Inside the forearm a tube takes the roll motor's drive forward to the wrist. Let zero be the rear face of its only bearing, 30 x 42 x 7, with forward positive. Behind the bearing, from -11 to 0 mm, a belt pulley with a 30 mm bore is bonded on, with a 3 x 3 x 8 key; the bearing's inner ring is bonded to the tube too. In front, the roll reducer's input has an internal spline from 356 to 370 mm, module 0.5 with 62 teeth and a pressure angle of 20 degrees, and supports that end; the wrist slides off there for service. A 20 mm tube turns inside yours at another speed, and from 316 mm forward it carries a 24 mm sleeve. Torque reaches 3.1 N m and speed 3,800 rpm. The spline is greased. We need 800 a year.

The tube is 32 mm outside, which gives the 30 mm bearing a shoulder and suits the tips of the 62-tooth spline. Its bore is 24 mm, 2 mm clear of the inner tube all round, and widens to 26 mm from 312 mm on, so the 24 mm sleeve has 1 mm.

The spline is 9 mm long, from 357 to 366 mm, inside the reducer's 14 mm. Behind it an 8 mm neck, 29.5 mm across, lets the hob run out and leaves a 1.75 mm wall. The thinnest place is under the key, 1.4 mm. A tube that thin all round would carry 3.1 N m at about 2 MPa, so strength is no issue.

The sliding spline is why I choose 42CrMo4. Both ends are turned in a collet, the key seat is milled and the spline hobbed. The fits are ground last, because pulley and bearing must run true on a tube 377 mm long.

CAD program (CadQuery, mm):

```python
"""Outer tube, along Z with forward up. The rear face of its bearing, zero in the brief, is at z = -50."""

import math
import cadquery as cq

LEAD_IN = 0.5
BORE_EDGE = 0.3
PUSH = 0.024
KEY, KEY_LENGTH, KEY_SEAT = 3, 8, 1.6  # DIN 6885 A 3 x 3 x 8, on the thin tubes too
HOB_RUN = 8
MIDDLE_JOINT = (266, 278, 310, 322)
OUTER_JOINT = (307, 316)
BULKHEAD_X = -50

REAR, FRONT = BULKHEAD_X - 10.6, OUTER_JOINT[1]
SEAT_END = BULKHEAD_X + 7
BORE_STEP = MIDDLE_JOINT[0] - 4
SEAT_R, TUBE_R = (30 - PUSH) / 2, 32 / 2
BORE_R, JOINT_BORE_R = 24 / 2, 26 / 2

MODULE, TEETH, PLAY = 0.5, 62, 0.03  # hobbed, 20 degree involute


def polar(r, angle):
    return r * math.cos(math.radians(angle)), r * math.sin(math.radians(angle))


def tooth_flanks():
    """Root, pitch and tip point of each flank, anticlockwise."""
    pitch, pressure = MODULE * TEETH / 2, math.radians(20)

    def point(rise, tooth, way):
        r = pitch + rise * MODULE
        angle = math.acos(min(1, pitch * math.cos(pressure) / r))
        half = (math.pi * MODULE / 2 - PLAY) / (2 * pitch) + math.tan(pressure) - pressure - math.tan(angle) + angle
        foot = 0.12 * MODULE / r * (rise < -1)  # the hob's rounded tip
        return polar(r, 360 * tooth / TEETH + way * math.degrees(half + foot))

    return [[point(rise, k, way) for rise in (-1.25, 0, 1.2)[::-way]] for k in range(TEETH) for way in (-1, 1)]


def tooth_gaps():
    """What the hob takes from a shaft."""
    flanks = tooth_flanks()
    section = (
        cq.Workplane("XY", origin=(0, 0, OUTER_JOINT[0]))
        .circle(MODULE * (TEETH / 2 + 2))
        .moveTo(*flanks[0][0])
        .threePointArc(*flanks[0][1:])
    )
    for start, middle, end in flanks[1:]:
        section = section.lineTo(*start).threePointArc(middle, end)
    return section.close().extrude(OUTER_JOINT[1] - OUTER_JOINT[0])


tube = (
    cq.Workplane("XZ")
    .polyline([
        (SEAT_R - LEAD_IN, REAR),
        (SEAT_R, REAR + LEAD_IN),
        (SEAT_R, SEAT_END),
        (TUBE_R - LEAD_IN, SEAT_END),
        (TUBE_R, SEAT_END + LEAD_IN),
        (TUBE_R, FRONT - LEAD_IN),
        (TUBE_R - LEAD_IN, FRONT),
        (JOINT_BORE_R + BORE_EDGE, FRONT),
        (JOINT_BORE_R, FRONT - BORE_EDGE),
        (JOINT_BORE_R, BORE_STEP),
        (BORE_R + BORE_EDGE, BORE_STEP),
        (BORE_R, BORE_STEP - BORE_EDGE),
        (BORE_R, REAR + BORE_EDGE),
        (BORE_R + BORE_EDGE, REAR),
    ])
    .close()
    .revolve(360, (0, 0, 0), (0, 1, 0))
)

key_seat = (
    cq.Workplane("YZ", origin=(SEAT_R, 0, BULKHEAD_X - 5.5))
    .slot2D(KEY_LENGTH, KEY, 90)
    .extrude(-KEY_SEAT)
)

# The neck that the hob runs out into.
neck = (
    cq.Workplane("XY", origin=(0, 0, OUTER_JOINT[0] - HOB_RUN))
    .circle((MODULE * (TEETH + 2) + 1) / 2)
    .circle(MODULE * (TEETH - 3) / 2)
    .extrude(HOB_RUN)
)

result = tube.cut(key_seat).cut(neck).cut(tooth_gaps())
```
